- Lower floor plate of a class-room quadcopter frame, from the nose to the rear arms' roots.
- Datum: centre of the flight board, x forward. Four 3 mm thick arms lie on it, each held from below by M3 screws at (±23.4, ±14), countersunk, and (±19.6, ±5.8), button head.
- M2 posts stand at (47, ±13).
- Two upright camera plates have tabs 4.4 x 2 mm at (37.7, ±11).
- M2 screws with 3.8 mm heads sit above it on a 20 x 20 mm square and must come out downward.
- The display stand's key, 6.6 mm wide, comes up from x 3.3 to 12.3 and hooks over the plate behind.
- Each motor lifts with 5 N, 56 mm outside its outer screw; a drop gives 50 N.
- Must not conduct; under 8 g; indoors; cheap.
- 1,000 needed yearly.

A flat, light, insulating piece with many holes suits 2 mm phenolic laminate, routed from sheet. It needs no tool and costs less than glass-epoxy.

The arm screws decide the thickness left at the clamp. A fully flush M3 seat would be 1.6 mm deep and leave only 0.4 mm. I stop the countersink at 5.6 mm across and 1.2 mm deep, which leaves 0.8 mm; the heads then stand 0.4 mm proud. Thrust puts 5 × 56 = 280 N·mm into each clamp. The drop puts in ten times that, and the seats need a test for it.

Four 4.2 mm holes let the board screws' heads through. Windows leave a diagonal cross in the middle, and the forward one, pointed to the rear, also takes the stand's key. The camera slots are 4.6 x 2.2 mm, with relieved corners so that square tabs seat.

The model, in build123d:

```python
"""Front plate."""

from math import cos, radians, sin
from build123d import *

PLATE = 2
M2, M3 = 2, 3
CLEARANCE = {M2: 2.2, M3: 3.2}  # ISO 273, fine
BOLT_SINK = 5.6
NOSE_POST = (47, 13)
MID_POST = (23.4, 14)
STACK = 20  # 20 x 20 flight stack
STACK_ACCESS = 4.2
WAIST_Y = 11.5
ARM_ANGLE = 65
ROOT_PITCH = 9
CAMERA_X = 37.7
CAMERA_GAP = 20
CAMERA_Y = (CAMERA_GAP + PLATE) / 2
TAB, TAB_PLAY = 4.4, 0.2
SLOT_RELIEF = 0.55
WAIST_FRONT = [(23.2, 18.9, 4.5), (14.5, 13.4, 6), (9.2, 14.8, 4.5), (4.5, WAIST_Y, 9)]
WAIST = WAIST_FRONT + [(-x, y, r) for x, y, r in reversed(WAIST_FRONT)]
CLAMP_END = [(24.5, 0, 8), (28.2, 7.5, 4), (29.8, 15.2, 1.5)]
BOLT_LOBE = (24, 19.4, 4.5)  # the front plate's lobe under each front arm
FRONT_EDGE = [(48.1, 0, 50), (50.3, 13.2, 2), (49.3, 16.3, 2), (29.8, 14.2, 9), BOLT_LOBE, *WAIST[1:],
              *[(-x, y, r) for x, y, r in reversed(CLAMP_END)]]
SIDE_WINDOW = [(0, 2.2, 1.7), (6.6, 8.6, 1.7), (-6.6, 8.6, 1.7)]
STACK_WINDOW = [(13, 0, 10), (12.6, 3.6, 1.7), (6, 3.6, 3), (2.2, 0, 1.8)]
FLOOR_WINDOW = [(45.2, 0, 20), (44.5, 5, 1.8), (37.7, 5, 3), (33, 0, 2)]


def along_arm(reach):
    """The point on the front left arm's axis that lies so far outside its bolt."""
    return MID_POST[0] + reach * cos(radians(ARM_ANGLE)), MID_POST[1] + reach * sin(radians(ARM_ANGLE))


def pair(x, y):
    return [(x, y), (x, -y)]


def four(x, y):
    return pair(x, y) + pair(-x, y)


def both_sides(half):
    return half + [(x, -y, r) for x, y, r in reversed(half) if y]


def outline(corners):
    with BuildSketch() as shape:
        with BuildLine():
            FilletPolyline([(x, y) for x, y, _ in corners], radius=[r for _, _, r in corners], close=True)
        make_face()
    face = shape.face()
    return face if face.normal_at().Z > 0 else -face


ROOT_NUT = along_arm(-ROOT_PITCH)
STACK_HOLES = four(STACK / 2, STACK / 2)


def tab_slots():
    """Both slots for the camera plates' tabs, with relieved corners."""
    long, wide = TAB + TAB_PLAY, PLATE + TAB_PLAY
    with BuildSketch() as slots:
        with Locations(pair(CAMERA_X, CAMERA_Y)):
            Rectangle(long, wide)
            with GridLocations(long - 2 * SLOT_RELIEF, wide, 2, 2):
                Circle(SLOT_RELIEF)
    return slots.sketch


def cross_windows(end_window, side_window):
    """Four windows that leave a diagonal cross under a board."""
    with BuildSketch() as windows:
        with PolarLocations(0, 2):
            add(outline(both_sides(end_window)))
            add(outline(side_window))
    return windows.sketch


with BuildPart() as plate:
    with BuildSketch():
        add(outline(both_sides(FRONT_EDGE)))
        add(outline(both_sides(FLOOR_WINDOW)), mode=Mode.SUBTRACT)
        add(cross_windows(STACK_WINDOW, SIDE_WINDOW), mode=Mode.SUBTRACT)
        add(tab_slots(), mode=Mode.SUBTRACT)
    extrude(amount=PLATE)
    with Locations(pair(*NOSE_POST)):
        Hole(CLEARANCE[M2] / 2)
    with Locations(four(*ROOT_NUT)):
        Hole(CLEARANCE[M3] / 2)
    with Locations(STACK_HOLES):  # the stack screws' heads pass through
        Hole(STACK_ACCESS / 2)
    with Locations(Rot(180, 0, 0)), Locations(four(*MID_POST)):  # countersunk from below
        CounterSinkHole(CLEARANCE[M3] / 2, BOLT_SINK / 2, counter_sink_angle=90)

result = plate.part
```
